This part carries a robot's wrist on the side of its forearm. The wrist's bend motor sits in the forearm and drives the joint by a belt on the outside.

Datum: the joint's axis; distances run back from it.
- Gearbox output: a 51 mm boss with eight M4 threads on a 60 mm circle. Its pulley, 49.4 mm across, must pass through.
- Forearm: a flat face with M8 threads at 124 and 250 mm, 24 mm each side of the centre line, and 6 mm dowel seats on the line at the same distances.
- Motor: at 195 mm, on a steel plate of 60 × 86 × 6 mm with M4 threads at ±20 and ±37 mm. It must slide 2 mm either way to tension the belt. Its pulley, 37 mm across, must pass through too.
- Belt cover: plastic, 100 mm wide, with a 3 mm wall, 37 mm deep inside, where the corner round its top is rounded 9 mm. It lies on the outer face. Its three M4 screws go through 14 mm posts inside it, at 259 mm on the centre line and at 70 mm, 34 mm each side.
- Two thin leads cross to the outside at 149 mm.

Loads: 95 N m about the joint's axis, and 93 N m bending the part sideways at the front screws. The joint needs a reference for setting its zero. 40 a year.

One plate must locate forearm, motor and gearbox to each other, so it is milled from 6061 block. It is 325 × 100 mm with round ends, to match the belt cover.

The floor is 12 mm thick. At the front screws, 93 N m gives 6 × 93,000 / (76 × 12²) = 51 MPa in the floor alone. Stiffness matters more, since the wrist hangs 124 mm past those screws. A rim, 4 mm wide and 28 mm high, runs round the outer face and makes the plain section about seven times as stiff. It stands 3.5 mm in from the edge, just inside the cover's wall.

The motor's plate slides in a pocket 6.5 mm deep and 64.8 mm long, so it can't turn while the belt is tensioned. Four slots take its screws, and a 46 mm opening lets its pulley through.

The gearbox seat is a 51 mm bore right through, which lets the pulley pass. Other holes take the M8 screws, the dowels, the leads (15 mm) and three M4 cover screws. A reamed 4 mm seat in the long edge, level with the joint's axis, takes the zero gauge.

The model, in CadQuery:

```python
"""Wrist cheek. The inner face, with the reducer's seat and the pocket in which the motor's plate slides, is up.

x starts at the forearm's root: the joint's axis is at x = 650, and distances back from it run toward -x.
"""

import cadquery as cq

WAVE_4_HEIGHT = 60
WAVE_5_OUT_CIRCLE, WAVE_5_OUT_COUNT, WAVE_5_OUT_SCREW = 60, 8, 4
WAVE_5_BOSS = 51  # the seat of its boss lets the J5 pulley pass
J5_BELT = 195
BELT_TAKE_UP = 2
FOREARM = 1040
BARREL_FRONT = 330
FOREARM_X = BARREL_FRONT + WAVE_4_HEIGHT
WRIST_X = FOREARM - FOREARM_X
J5_MOTOR_X = WRIST_X - J5_BELT
CHEEK_BACK, CHEEK_HALF = 425, 50
CHEEK_CABLE_X = 501
WRIST_CHEEK_T = 12
J5_PLATE_L = 60
J5_PLATE_W = 86
J5_PLATE_POCKET = 6.5
J5_OPENING = 46
J5_PLATE_SCREWS = [(x, z) for x in (-20, 20) for z in (-37, 37)]
CHEEK_SCREWS, CHEEK_DOWELS = [(x, z) for x in (400, 526) for z in (-24, 24)], [(400, 0), (526, 0)]
BELT_COVER_SCREWS = [(391, 0), (580, -34), (580, 34)]
CHEEK_RIM_INSET, CHEEK_RIM, CHEEK_RIM_H = 3.5, 4, 28  # a stiffening wall under the belt cover
ZERO_PIN, ZERO_DEPTH = 4, 7
CLEAR = {3: 3.4, 4: 4.5, 5: 5.5, 6: 6.6, 8: 9, 10: 11, 12: 13.5, 16: 17.5, 20: 22, 24: 26}  # ISO 273, medium


def shifted(spots, dx, dy):
    return [(x + dx, y + dy) for x, y in spots]


def cheek_outline(inset=0, z=0):
    r = CHEEK_HALF - inset
    middle = (CHEEK_BACK + WRIST_X) / 2
    return cq.Workplane("XY", origin=(middle, 0, z)).slot2D(WRIST_X - CHEEK_BACK + 2 * r, 2 * r)


def j5_plate(depth, slide=0, play=0):
    return (
        cq.Workplane("XY", origin=(J5_MOTOR_X, 0, 0))
        .rect(J5_PLATE_L + 2 * slide + play, J5_PLATE_W + play)
        .extrude(-depth)
        .edges("|Z")
        .fillet(6)
    )


rim = (
    cheek_outline(CHEEK_RIM_INSET, -WRIST_CHEEK_T)
    .extrude(-CHEEK_RIM_H)
    .cut(cheek_outline(CHEEK_RIM_INSET + CHEEK_RIM, -WRIST_CHEEK_T).extrude(-CHEEK_RIM_H))
)

cheek = (
    cheek_outline()
    .extrude(-WRIST_CHEEK_T)
    .union(rim)
    .cut(j5_plate(J5_PLATE_POCKET, BELT_TAKE_UP, 0.8))
)

cheek = (
    cheek.copyWorkplane(cq.Workplane("XY"))
    # Slots in which the motor's plate slides to tension its belt.
    .pushPoints(shifted(J5_PLATE_SCREWS, J5_MOTOR_X, 0))
    .slot2D(2 * BELT_TAKE_UP + CLEAR[4], CLEAR[4])
    .cutBlind(-WRIST_CHEEK_T)
    .pushPoints([(J5_MOTOR_X, 0)])
    .hole(J5_OPENING, WRIST_CHEEK_T)
    # A seat with a lead-in chamfer.
    .pushPoints([(WRIST_X, 0)])
    .cskHole(WAVE_5_BOSS, WAVE_5_BOSS + 2, 90)
    .pushPoints(CHEEK_SCREWS)
    .hole(CLEAR[8], WRIST_CHEEK_T)
    .pushPoints(CHEEK_DOWELS)
    .hole(6, WRIST_CHEEK_T)
    .pushPoints(BELT_COVER_SCREWS)
    .hole(4, WRIST_CHEEK_T)
    .pushPoints([(CHEEK_CABLE_X, 0)])
    .hole(15, WRIST_CHEEK_T)
)

# The reducer's bolt circle, half a step off the x axis.
cheek = (
    cheek.copyWorkplane(cq.Workplane("XY", origin=(WRIST_X, 0, 0)))
    .polarArray(WAVE_5_OUT_CIRCLE / 2, 180 / WAVE_5_OUT_COUNT, 360, WAVE_5_OUT_COUNT)
    .hole(CLEAR[WAVE_5_OUT_SCREW], WRIST_CHEEK_T)
)

zero_seat = (
    cq.Workplane("XZ", origin=(WRIST_X, CHEEK_HALF, -WRIST_CHEEK_T / 2))
    .circle(ZERO_PIN / 2)
    .extrude(ZERO_DEPTH)
)

result = cheek.cut(zero_seat)
```
